Eight parallel blades of an air damper turn together through 90° because each blade's shaft carries a crank, and all eight cranks are pinned to one straight link. The crank sits on a 19.9 mm shaft end that stands 13 mm out of its bearing's flange, inside a channel whose flanges are 97 mm from the shaft's axis on both sides; its pin is a shoulder screw with 13 mm of M8 thread and a 10 mm shoulder, which runs in the link's 10.2 mm holes at the shafts' pitch of 310 mm. One actuator gives 40 Nm to one of the shafts, the cranks swing 45° to each side of square to the link, the air is outdoor air at -15 to 40 °C, which in every second damper has been heated further by an engine's radiator, and 640 cranks are needed a year.

The crank turns shaft torque into a push on the link. It is a plain lever with round ends, 40 mm wide, laser-cut from 12 mm S235, which can be welded to the shaft. Twelve millimetres leave 1 mm to the bearing's flange and give the M8 pin 1.5 diameters of thread.

The pin sits 60 mm from the shaft. The crank then reaches 80 mm from the axis and clears the channel by 17 mm. At the ends of the swing the link sees 40 Nm / (0.06 m × cos 45°) = 940 N. Through the shaft's hole, the weakest section, 40 Nm bends the crank with 40,000 / 2,800 mm³ = 14 MPa.

Eight cranks on one link bind if their radii differ, and the pins have only 0.2 mm of play in the link. So the 20 mm shaft hole and the pin's thread are not left to the laser: both are drilled in one jig.

The part in build123d (millimetres):

```python
"""Damper crank."""

from functools import cache
from build123d import *

DAMPER_SHAFT = 20
CRANK_R = 60
CRANK_T = 12
Z = Vector(0, 0, 1)
UP = (Align.CENTER, Align.CENTER, Align.MIN)
CUT = Mode.SUBTRACT


def rods(points, way, d, length, mode=Mode.ADD):
    """A cylinder from each point along way."""
    with Locations(*(Plane(p, z_dir=way).location for p in points)):
        Cylinder(d / 2, length, align=UP, mode=mode)


def holes(points, way, d, depth):
    rods(points, way, d, depth, CUT)


@cache
def make_damper_crank():
    with BuildPart() as part:
        with BuildSketch():
            with Locations((CRANK_R / 2, 0)):
                SlotCenterToCenter(CRANK_R, 40)
        extrude(amount=CRANK_T)
        holes([(0, 0, 0)], Z, DAMPER_SHAFT, CRANK_T)
        holes([(CRANK_R, 0, 0)], Z, 8, CRANK_T)
    return part.part


result = make_damper_crank()
```
